The deck is the removable rain lid over a patrol robot's electronics, 150 a year. Measured from the centreline (left positive), aft of the drive axle and up from the body's top, it presses a 6 mm foam gasket to 4 mm on a rim 356 × 316, centred 314 aft and 50.5 high. It covers a body 510 wide that ends at 543 with 60 mm corners cut off, clears a 118 mm mast foot at 50 aft on a flange 130 wide, and meets M4 threads 25 apart, 13 high, at both sides (126 aft) and mid-rear, each pair behind a rubber pad pressed to 1.6 mm. It carries a 2 kg cylinder at 0, 229 (four M5 on a 120 circle, at 45° to the centreline, through 14 mm spacers; leads 45 before and behind), a lamp at -85, 432 (two M4, 100 apart, lead between), a 22 mm button at 125, 400, and aerials with M16 and M12 threads at -127, 279 and 24, 432.

The gasket sets the height: 50.5 plus 4 mm puts the deck's underside 54.5 mm above the body. From there I fold one blank of 1.5 mm DC01 into a flat top, sloping edges and an upright skirt. The slopes shed rain and stiffen the top under the cylinder.

At the sides the slope is 50 mm wide and falls 14 mm. The skirt ends 1 mm above the body, so it covers the joint without resting on it. A notch 132 mm wide, rounded to 70 mm radius, leaves 7 mm beside the mast foot and 11 behind it, but only 1 mm beside the flange. It lies ahead of the hatch rim, so rain that falls through runs off outside.

Six screws through the skirt hold the lid. Their holes are 5.5 mm for M4, because a folded and welded part is never quite true. All fittings sit in plain laser-cut holes. The cylinder's four M5 holes lie inside the rim, and rain that runs under the cylinder would seep past its bare spacers onto the electronics. So each of these screws has a bonded M5 sealing washer, 1 mm thick, under its head, below the deck. Washer, deck, spacer and the cylinder's 2 mm floor take 18.5 mm, so an M5 × 25 screw still fills the 6 mm thread above them.

The corners are left open for folding, then welded shut and ground before the white powder coat.

CAD program (build123d, mm):

```python
"""Deck."""

from functools import cache
from itertools import combinations
from math import cos, pi, radians, sin, sqrt, tan
from build123d import *

X = Vector(1, 0, 0)
Z = Vector(0, 0, 1)
SIDES = (-1, 1)
DOWN = (Align.CENTER, Align.CENTER, Align.MAX)
CLEAR = {1.6: 1.8, 2: 2.4, 3: 3.4, 4: 4.5, 5: 5.5, 6: 6.6, 8: 9}
GROMMET_HOLE = 10
SHEET = 1.5
WING_X = 255
TOP_Z = 420
STOP_ON_DECK = (125, 400)
STOP_ON_CAN = (36, 0)
STOP_D = 22
RUBBER_SQUEEZED = 1.6
DECK_LOW, DECK_EAVE, DECK_Z = 421, 462, 476
DECK_FOOT_Y, DECK_FRONT, DECK_CORNER, DECK_REAR = 30, 45, 485, 545
DECK_BEVEL, DECK_BROW, NOTCH_X, NOTCH_R = 50, 25, 66, 70
DECK_SCREW_Y, DECK_SCREW_Z, DECK_SCREW_PITCH = 126, 433, 25
AERIAL_AT = (-127, 279)
AERIAL_D = 16
STROBE_AT = (-85, 432)
STROBE_PITCH = 100
DOME_AT = (24, 432)
DOME_THREAD = 12
CAN_Y = 229
CAN_H = 236
CAN_LID = 3
CAN_GAP = 14
CAN_BASE_T = 2
CAN_RING_T = 6
CAN_PCD = 120
CAN_LEAD_Y = 45.2
MAST_Y = 50


def spot(x, y, z, out=Z, across=None):
    """A place whose own z points out of the face that it lies on."""
    return Plane((x, y, z), x_dir=across, z_dir=out).location


def ring_of(pcd, count, z=0, start=0, out=Z):
    turns = [radians(start + k * 360 / count) for k in range(count)]
    return [spot(pcd / 2 * cos(a), pcd / 2 * sin(a), z, out) for a in turns]


def grid_of(pitch, z=0, centre=(0, 0), out=Z):
    """Four places on a rectangle, or two in a line if one pitch is 0."""
    xs, ys = ([-p / 2, p / 2] if p else [0] for p in pitch)
    return [spot(centre[0] + x, centre[1] + y, z, out) for x in xs for y in ys]


def on(frames, places):
    return [frame * place for frame in frames for place in places]


def raised(places, by):
    return [place * Pos(0, 0, by) for place in places]


def holes(places, d, depth):
    with Locations(*places):
        Cylinder(d / 2, depth, align=DOWN, mode=Mode.SUBTRACT)


def corners_of(points):
    return list(zip(points, points[1:] + points[:1]))


def folded(facets, outward, t=SHEET, r=None):
    """Sheet metal from its outer facets. Facets with a common edge are bent there, to the inside radius r.

    outward points out of the first facet."""
    r = r or t
    facets = [[Vector(p) for p in facet] for facet in facets]
    normal = lambda facet: sum((a.cross(b) for a, b in corners_of(facet)), Vector()).normalized()
    common = lambda f, g: [(k, m) for k, (a, b) in enumerate(corners_of(f)) for m, (c, d) in enumerate(corners_of(g)) if a == d and b == c]
    if normal(facets[0]).dot(Vector(outward)) < 0:
        facets[0].reverse()
    for j in range(1, len(facets)):
        if not any(common(f, facets[j]) for f in facets[:j]):
            facets[j].reverse()
    normals, flats, solids = [normal(f) for f in facets], [list(f) for f in facets], []
    for i, j in combinations(range(len(facets)), 2):
        for k, m in common(facets[i], facets[j]):
            a, b = corners_of(facets[i])[k]
            n, along = normals[i], (b - a).normalized()
            angle = n.get_angle(normals[j])
            convex = along.cross(normals[j]).dot(n) < 0
            setback = (r + t if convex else r) * tan(radians(angle / 2))
            for flat, first, inward in ((flats[i], k, n.cross(along)), (flats[j], m, along.cross(normals[j]))):
                for corner in (first, (first + 1) % len(flat)):
                    flat[corner] = flat[corner] + inward * setback
            a, b = (p + n.cross(along) * setback for p in (a, b))
            edge = Face(Wire.make_polygon([a, b, b - n * t, a - n * t]))
            solids.append(Solid.revolve(edge, angle, Axis(a - n * (r + t) if convex else a + n * r, n.cross(normals[j]))))
    solids += [Solid.extrude(Face(Wire.make_polygon(flat)), n * -t) for flat, n in zip(flats, normals)]
    return solids[0].fuse(*solids[1:]).clean()


DECK_PLAN = [(WING_X, DECK_CORNER), (WING_X - DECK_REAR + DECK_CORNER, DECK_REAR)]


def both(half):
    """A facet from its left half."""
    return half + [(-x, y, z) for x, y, z in reversed(half)]


DECK_BRACKET_HOLES = [spot(0, side * DECK_SCREW_PITCH / 2, DECK_SCREW_Z - TOP_Z, X) for side in SIDES]
BRACKET_IN = SHEET + RUBBER_SQUEEZED
DECK_BRACKETS = [Pos(side * (WING_X - BRACKET_IN), DECK_SCREW_Y, TOP_Z) * Rot(0, 0, 90 - 90 * side) for side in SIDES]
DECK_BRACKETS += [Pos(0, DECK_REAR - BRACKET_IN, TOP_Z) * Rot(0, 0, 90)]
DECK_SCREWS = raised(on(DECK_BRACKETS, DECK_BRACKET_HOLES), BRACKET_IN)
CAN, AERIAL, STROBE, DOME = (Pos(*at, DECK_Z) for at in ((0, CAN_Y), AERIAL_AT, STROBE_AT, DOME_AT))
CAN_HOLES, CAN_LEADS, STROBE_HOLES = ring_of(CAN_PCD, 4, start=45), grid_of((0, 2 * CAN_LEAD_Y)), grid_of((STROBE_PITCH, 0))
STOPS = [Pos(*STOP_ON_DECK, DECK_Z), CAN * Pos(*STOP_ON_CAN, CAN_GAP + CAN_BASE_T + CAN_RING_T + CAN_H + CAN_LID)]


@cache
def make_deck():
    """A lid with bevelled edges, notched round the mast. z counts from the floor; the body's top is at 420."""
    shy = DECK_BEVEL * tan(pi / 8)  # the corners are welded shut and ground; they are drawn open, as folded
    low = [(NOTCH_X, DECK_FOOT_Y), (WING_X, DECK_FOOT_Y), *DECK_PLAN]
    eave = [(NOTCH_X, DECK_FRONT), (WING_X, DECK_FRONT), *DECK_PLAN]
    crown = [(NOTCH_X, DECK_FRONT + DECK_BROW), (WING_X - DECK_BEVEL, DECK_FRONT + DECK_BROW), (WING_X - DECK_BEVEL, DECK_CORNER - shy), (DECK_PLAN[1][0] - shy, DECK_REAR - DECK_BEVEL)]

    def edges(plan, z, gaps):
        points, gaps = [Vector(p) for p in both([(x, y, z) for x, y in plan])], gaps + gaps[::-1]
        return [(a + (b - a).normalized() * g, b - (b - a).normalized() * h) for a, b, g, h in zip(points, points[1:], gaps, gaps[1:])]

    lows, eaves, crowns = edges(low, DECK_LOW, [0, 1.8, 0.9, 0.9]), edges(eave, DECK_EAVE, [0, 2.6, 1.3, 1.3]), edges(crown, DECK_Z, [0, 1.4, 0.6, 0.6])
    throat = MAST_Y + sqrt(NOTCH_R**2 - NOTCH_X**2)
    top = [p for edge in crowns for p in edge] + [(-NOTCH_X, throat, DECK_Z), (NOTCH_X, throat, DECK_Z)]
    with BuildPart() as deck:
        add(folded([top, *[[*a, *b[::-1]] for a, b in zip(crowns, eaves)], *[[*a, *b[::-1]] for a, b in zip(eaves, lows)]], Z))
        with BuildSketch(Plane.XY.offset(DECK_Z)):
            with BuildLine():
                arc = ThreePointArc((-NOTCH_X, throat), (0, MAST_Y + NOTCH_R), (NOTCH_X, throat))
                Line(arc @ 1, arc @ 0)
            make_face()
        extrude(amount=SHEET, both=True, mode=Mode.SUBTRACT)
        holes(DECK_SCREWS, CLEAR[4] + 1, SHEET)
        holes(on([STROBE], STROBE_HOLES), CLEAR[4], SHEET)
        holes(STOPS[:1], STOP_D + 0.3, SHEET)
        holes(on([CAN], CAN_HOLES), CLEAR[5], SHEET)  # a bonded sealing washer under each screw's head keeps rain out
        holes([AERIAL], AERIAL_D + 0.3, SHEET)  # N socket
        holes([DOME], DOME_THREAD + 0.3, SHEET)
        holes(on([CAN], CAN_LEADS) + [STROBE], GROMMET_HOLE, SHEET)
    return deck.part


result = make_deck()
```
